Three leads, up to 4 mm thick, follow a carriage in a loop that rolls about 270 mm along an instrument's front wall, and they must stay upright and away from a turning lead screw. Measured from the wall's inner face and the floor, the 10 mm screw's axis lies at 52 mm and 63 high, the carriage's nose comes to within 36 mm of the wall, and a plate on it passes over the loop at 75 high. For the guide the floor has a recess 319 mm long and 3 deep, from 0.7 to 28.3 mm off the wall, with two M3 threads 7 mm off the wall, 38.5 and 278.5 from its left end; salt water may drip in.

The wall already forms one side of a trough, so only the other side and a foot are missing: an angle of 1.5 mm aluminium, laser-cut and bent once, in an alloy that resists salt water. It is 312 mm long, which covers the loop's 270 mm of rolling.

The upright stands at the far edge of the recess and leaves the leads a channel 26.5 mm wide. It keeps them 20 mm from the screw's thread and clears the carriage's nose by 8. It is 74 mm high from the bottom of the recess, so its top ends 4 mm under the passing plate.

The leads rub on whatever they meet. The foot therefore lies sunk in the recess, with its cut edges below the floor. The upright's top corners are rounded to 10 mm, and the cut edges are brushed to 0.2 mm.

The model, in OpenSCAD:

```openscad
// Cable guide. With the front wall it forms the trough in which the carriage's leads roll, and keeps them upright and off the lead screw.
// x runs right, y away from the wall and z up, from a point level with the recess's bottom, 132 mm behind the wall's inner face and 21.5 mm left of the recess's left end.

$fn = 96;

CLEAR_M3 = 3.4;  // ISO 273 medium
SHEET_T = 1.5;
SHEET_BREAK = 0.2;
LOOP_Y = -111;
CABLE_GUIDE_H = 74;
CABLE_GUIDE_R = 10;
CABLE_GUIDE_SCREWS = [for (x = [60, 300]) [x, -125]];

left = 25;
right = 337;
front = -131;
rear = LOOP_Y + 7;
t = SHEET_T;
bend_r = 2 * t;  // outside
eps = 0.01;

// A flat of the sheet, from the bend line at y = 0 towards +y, with its cut edges broken on both faces.
// The outline starts below the bend line.
module flat(length) {
    intersection() {
        hull()
            for (inset = [0, SHEET_BREAK])
                translate([0, 0, SHEET_BREAK - inset])
                    linear_extrude(t - 2 * (SHEET_BREAK - inset))
                        offset(delta = -inset) children();
        translate([left - 1, -eps, -1])
            cube([right - left + 2, length + 1, t + 2]);
    }
}

module floor_flat() {
    length = rear - bend_r - front;
    translate([0, rear - bend_r, 0])
        mirror([0, 1, 0])
            flat(length)
                translate([left, -t]) square([right - left, length + t]);
}

module wall_flat() {
    length = CABLE_GUIDE_H - bend_r;
    translate([0, rear, bend_r])
        rotate([90, 0, 0])
            flat(length)
                hull() {
                    translate([left, -t])
                        square([right - left, length - CABLE_GUIDE_R + t]);
                    for (x = [left + CABLE_GUIDE_R, right - CABLE_GUIDE_R])
                        translate([x, length - CABLE_GUIDE_R]) circle(CABLE_GUIDE_R);
                }
}

module bend() {
    b = SHEET_BREAK;
    translate([0, rear - bend_r, bend_r])
        rotate([90, 0, 90])
            rotate([0, 0, -90])
                rotate_extrude(angle = 90)
                    polygon([
                        [bend_r - t + b, left], [bend_r - b, left],
                        [bend_r, left + b], [bend_r, right - b],
                        [bend_r - b, right], [bend_r - t + b, right],
                        [bend_r - t, right - b], [bend_r - t, left + b]
                    ]);
}

difference() {
    union() {
        floor_flat();
        bend();
        wall_flat();
    }
    for (p = CABLE_GUIDE_SCREWS)
        translate([p[0], p[1], -eps])
            cylinder(d = CLEAR_M3, h = t + 2 * eps);
}
```
